A roughness instrument draws its sensor along a straight steel rail. The slider round the rail runs on five identical pads, three on the rail's top and two on its rear face.

- Rail: 30 mm square, hardened, ground and lapped on these two faces. It runs dry and is wiped with alcohol.
- Slider: aluminium, 1.5 mm away from the rail, with a round pocket for each pad, 10 mm in diameter and 1.5 mm deep.
- Springs and weight press the slider down on the top pads with 45 N, and forward on the rear pads with 30 N.
- Stroke 100 mm, up to 4 mm/s. Any jerk at creeping speed shows in the trace.
- The pads must stay in their pockets while the slider is turned over for assembly.
- Room at 20 ± 2 °C.
- 600 a year.

Smooth sliding on a dry rail decides the material. PTFE needs no oil, and its friction hardly rises at rest, so the slider starts without a jerk. At a friction coefficient of about 0.1, the 75 N on the pads costs 7.5 N of pull.

The pad is a plain disc, 3 mm thick: half lies in the pocket, and half stands out to bridge the 1.5 mm gap. PTFE creeps under load, so the pressure must be low. Even if one pad took all 45 N, it would see 45 / (π x 5²) = 0.57 MPa.

Hardly any glue holds on PTFE. The disc is therefore 10.05 mm in diameter, 0.05 mm over the pocket, and is pressed in. PTFE shrinks by about 0.3% as it cools through 19 °C, which lies within the room's range. That takes 0.03 mm off the diameter, so the disc must be measured at 23 °C; then 0.02 mm of the press is left in a room at 18 °C.

It is turned from rod and faced on both sides, so that it lies flat in its pocket. Each pad travels with the slider, so a small error in its thickness shifts the slider but doesn't bend its path. A change during a trace does show: the same 0.3% is 0.009 mm of thickness. The instrument must therefore settle before a trace, and the room must hold steady while it runs.

The model, in CadQuery:

```python
"""Slide pad."""

import cadquery as cq

SLIDE_PAD_D = 10
SLIDE_PAD_T = 3


def make_disc(d, height):
    return cq.Workplane("XY").circle(d / 2).extrude(height)


result = make_disc(SLIDE_PAD_D + 0.05, SLIDE_PAD_T)
```
